- Retains a 50 mm pivot pin at the top of a rocking lever on a forging manipulator.
- Datum: the lever's outer face, on the pin axis.
- Lever: flat, its end rounded to a radius of 88 mm about the pin.
- Between lever and washer: a shim, 70 mm across and nominally 3 mm thick, chosen at assembly.
- Outside: an 8 mm split pin through the pivot pin, its centre 16.6 mm from the datum.
- Load: only sideways drift of the pin under hammer shock; the lever rocks through 60°.
- Scale and weather of an open forge hall; taken off when the pin is drawn.
- Two per machine, 20 machines a year.

The split pin's near edge lies 12.6 mm from the lever. Less the 3 mm shim, that leaves 9.5 mm, which is a stock plate, so the washer needs no machining and the shim alone sets the end play.

The bore is 51 mm: the washer drops over the pin, even with paint on it, but can't slip past the split pin. The outside is 145 mm, which keeps it 15 mm within the lever's rounded end, so nothing protrudes to catch a hose.

Since it carries no working load, S235 will do. A laser cuts both circles in one go, and paint is the only other step.

The model, in build123d:

```python
"""Crank washer. It stands on z = 0, its face toward the shim, which is nominally 3 mm outside the lever's face; z points outward along the pin."""

import functools
from build123d import *

T10 = 9.53
PIN_D = 50


def piece(make):
    """Builds a piece once, and labels it with its function's name."""

    @functools.cache
    @functools.wraps(make)
    def labelled():
        part = make()
        part.label = make.__name__[5:].replace("_", " ").capitalize()
        return part

    return labelled


def washer(outside, bore, thickness):
    with BuildPart() as disc:
        with BuildSketch():
            Circle(outside / 2)
            Circle(bore / 2, mode=Mode.SUBTRACT)
        extrude(amount=thickness)
    return disc.part


@piece
def make_crank_washer():
    return washer(145, PIN_D + 1, T10)


result = make_crank_washer()
```
